- Holds the chamber of a benchtop centrifuge (bowl, guard ring, lid lock, hinges) above the machine's base. Four are used in each machine, 2,400 a year.
- Below: a flat 6.35 mm steel base plate with a 9 mm hole, reached from underneath.
- Above: a flat 6.35 mm steel plate with a 9 mm hole, reached from above. Its underside lies 87 mm over the base plate's top, and the two holes are in line.
- Steady load: a quarter of about 25 kg.
- Worst case: a 1.2 kg piece of a burst rotor strikes the chamber sideways at 41 m/s. The four together may bend but must not part.
- Dry cabinet air, with some condensation.

Two plates have to be held 87 mm apart and bolted from outside, so this is a round bar with a blind M8 thread in each end. It is turned from free-cutting steel and zinc plated; 2,400 a year suits a bar-fed lathe, which also keeps all lengths alike so that the upper plate sits level.

The diameter is 20 mm. That leaves 6 mm of wall round the thread and a seat of about 220 mm² round each 9 mm hole. The steady 60 N is nothing to such a section; the size is for stiffness and the sideways blow. Whether the posts and their screws stay whole in a burst has to be shown by test.

The threads are 20 mm deep, with the tap drill 3.75 mm deeper, so 39.5 mm of solid bar remains between them. Both ends have a 0.5 mm chamfer, so no burr lifts the post off its seat.

The model, in build123d:

```python
"""Post."""

from build123d import *

Z = Vector(0, 0, 1)
CUT = Mode.SUBTRACT
PITCH = {2: 0.4, 3: 0.5, 4: 0.7, 5: 0.8, 6: 1, 8: 1.25, 10: 1.5}
TAP_DRILL = {3: 2.5, 4: 3.3, 5: 4.2, 6: 5, 8: 6.8, 10: 8.5}
POST_D, POST_L = 20, 87


def outline(points):
    """A face through (x, y) corners; a third number rounds that corner."""
    with BuildSketch() as face:
        Polygon(*[p[:2] for p in points], align=None)
        for x, y, *radius in points:
            if radius:
                fillet(face.vertices().sort_by_distance((x, y, 0))[0], radius[0])
    return face.sketch if face.face().normal_at().Z > 0 else Sketch([-face.face()])


def revolved(profile):
    return revolve(Plane.XZ * (outline(profile) if isinstance(profile, list) else profile), Axis.Z, mode=Mode.PRIVATE)


def at(point, way=Z):
    return Plane(point, z_dir=way).location


def boss(points, way, d, length, mode=Mode.ADD):
    with Locations(*[at(p, way) for p in points]):
        Cylinder(d / 2, length, align=(Align.CENTER, Align.CENTER, Align.MIN), mode=mode)


def drill(points, way, d, depth):
    boss(points, way, d, depth, CUT)


def tap(points, way, d, depth):
    """A blind thread, and the tap drill three pitches deeper."""
    drill(points, way, d, depth)
    drill(points, way, TAP_DRILL[d], depth + 3 * PITCH[d])


POST_PROFILE, POST_THREAD = [(0, 0), (POST_D / 2 - 0.5, 0), (POST_D / 2, 0.5), (POST_D / 2, POST_L - 0.5), (POST_D / 2 - 0.5, POST_L), (0, POST_L)], 20

with BuildPart() as post:
    add(revolved(POST_PROFILE))
    tap([(0, 0, 0)], Z, 8, POST_THREAD)
    tap([(0, 0, POST_L)], -Z, 8, POST_THREAD)

result = post.part
```
